- Joins a rigid pipe to a flexible joint in a boat's sampling arm; one sits at each end of the joint.
- The joint is a close-wound steel spring, 16 mm outside, 3 mm wire, with a silicone hose inside it, 4.8 x 8 mm. The spring's bore is nominally 10 mm and varies with the coiling.
- Datum: the plane where the spring ends. The hose begins 15 mm inside the spring.
- The pipe is 316 stainless, 6.35 mm outside with a 0.9 mm wall. It comes from the other side and ends 4 mm past the datum, inside this part.
- Load: bending up to 2.6 N m when the arm strikes the bed, and pulls from weed.
- Sample water passes through under suction, up to 0.5 bar. 120 a year.

The part has to hold three things in line: pipe, spring and hose. Turning does that from one bar, with barb and seat in the first chucking and the pipe's socket in the second. It is 316, to weld to the pipe and to leave the water clean.

The spring's seat is 10.25 mm across and 15 long, 0.25 over the nominal bore, so a spring coiled a little wide still grips. Coarse coiling can use up all of that, and a bore of 10.25 or more has no grip: the springs must be gauged, and any over 10.15 refused, which leaves at least 0.1 to grip. A twist opens the coils as they go on. A 12 mm collar stops them.

The socket is 6.4 mm and 12 deep. Its 9 mm nose leaves a 1.3 mm wall, near the pipe's 0.9, so both heat alike in the weld. Bending in the nose is 2,600 N mm / 53 mm3 = 49 MPa. The pipe beside the weld is the weaker: 2,600 N mm / 18.5 mm3 = 141 MPa, still under the 205 MPa or so at which annealed 316 yields.

Beyond the seat a 5 mm neck and a 5.8 mm barb hold the hose. Stretched over the barb it grows to about 8.6 mm and still fits in the spring.

The model, in build123d:

```python
"""Intake ferrule. A socket for the pipe, a collar and a seat for the spring, and a barb for the hose."""

from build123d import *

SPRING_D = 16
SPRING_WIRE = 3
SPRING_BORE = SPRING_D - 2 * SPRING_WIRE
FERRULE_D, FERRULE_COLLAR, FERRULE_NOSE, FERRULE_SEAT, FERRULE_SOCKET, FERRULE_BORE = 12, 3, (9, 8), (SPRING_BORE + 0.25, 15), (6.4, 12), 3.2  # nose, seat and socket: across and long; the seat grips a spring whose bore is under 10.25
FERRULE_BARB, FERRULE_NECK, FERRULE_LEAD_IN = (5.8, 4), (5, 8), 0.4
PIPE_ENTRY = FERRULE_SOCKET[1] - FERRULE_NOSE[1]  # how far a pipe reaches past the ferrule's collar


def turned(*profile):
    """The face that a lathe profile of (radius, z) encloses, to revolve about z."""
    with BuildSketch(Plane.XZ) as sketch:
        Polygon(*profile, align=None)
    return sketch.sketch


(nose, back), (seat, step), (neck, neck_l), (ridge, ridge_l), (socket, _) = ((d / 2, length) for d, length in (FERRULE_NOSE, FERRULE_SEAT, FERRULE_NECK, FERRULE_BARB, FERRULE_SOCKET))
collar, bore, tip = FERRULE_D / 2, FERRULE_BORE / 2, step + neck_l + ridge_l
with BuildPart() as ferrule:
    revolve(turned((socket, FERRULE_LEAD_IN - back), (socket + FERRULE_LEAD_IN, -back), (nose, -back), (nose, -FERRULE_COLLAR), (collar, -FERRULE_COLLAR), (collar, 0), (seat, 0), (seat, step - 2), (seat - 0.8, step), (neck, step), (neck, tip - ridge_l),
                   (ridge, tip - ridge_l), (ridge, tip - ridge_l + 0.5), (ridge - 0.6, tip), (bore, tip), (bore, PIPE_ENTRY), (socket, PIPE_ENTRY)), Axis.Z)

result = ferrule.part
```
